A free-standing robot arm sits on a post of Ø108 × 4 mm mild steel tube. This piece joins the post's lower end to a 16 mm steel floor plate. Heights count from the plate's top.

- The tube stands square on the plate, with its lower end 9 mm up.
- The plate has eight M6 threads, evenly spaced on a 132 mm circle round the post's axis. The screws are M6 × 20, with Ø10 heads, and need at least 7 mm of thread in the plate.
- They go in from above, beside the tube.
- Worst loads: 230 Nm of tilting, at which the whole stand would lift off the floor, and 204 Nm of twist.
- Indoor workshop, some splashes.
- 1,000 a year.

Mild steel S235 welds readily to the tube. The piece is a turned ring, Ø150 and 12 mm thick, so the M6 × 20 screws reach 8 mm into the plate.

A seat 3 mm deep and Ø108.4 centres the tube for welding and leaves 9 mm of steel under it. The middle is open to Ø90, which saves 0.45 kg and still supports the tube's whole wall.

The eight holes are Ø6.6. Tilting loads the worst screw with 2 × 230 / (8 × 0.066) = 870 N, little for an M6. Their heads stay 7 mm from the tube, which leaves room for the weld.

Welding pulls a flange out of flat, so the underside is faced and the holes drilled afterwards. Then it is powder-coated.

CAD program (OpenSCAD, mm):

```openscad
// Column foot.

$fn = 360;

CLEAR = 6.6;  // M6 stand screws
LEAD_IN = 0.5;
EDGE = 1;
BASE_R = 75;
BASE_CIRCLE = 66;
COLUMN_R = 54;
COLUMN_FLANGE = 12;
COLUMN_SEAT = 3;
COLUMN_SCREWS = 8;

eps = 0.01;

module column_flange_outline() {
    bore = COLUMN_R - 9;
    seat = COLUMN_R + 0.2;  // the tube is welded into this seat
    floor_z = COLUMN_FLANGE - COLUMN_SEAT;

    polygon([
        [bore, 0],
        [BASE_R - EDGE, 0],
        [BASE_R, EDGE],
        [BASE_R, COLUMN_FLANGE - EDGE],
        [BASE_R - EDGE, COLUMN_FLANGE],
        [seat + LEAD_IN, COLUMN_FLANGE],
        [seat, COLUMN_FLANGE - LEAD_IN],
        [seat, floor_z],
        [bore, floor_z]
    ]);
}

module column_flange() {
    difference() {
        rotate_extrude()
            column_flange_outline();

        for (k = [0 : COLUMN_SCREWS - 1])
            rotate([0, 0, 360 * k / COLUMN_SCREWS])
                translate([BASE_CIRCLE, 0, -eps])
                    cylinder(d = CLEAR, h = COLUMN_FLANGE + 2 * eps);
    }
}

column_flange();
```
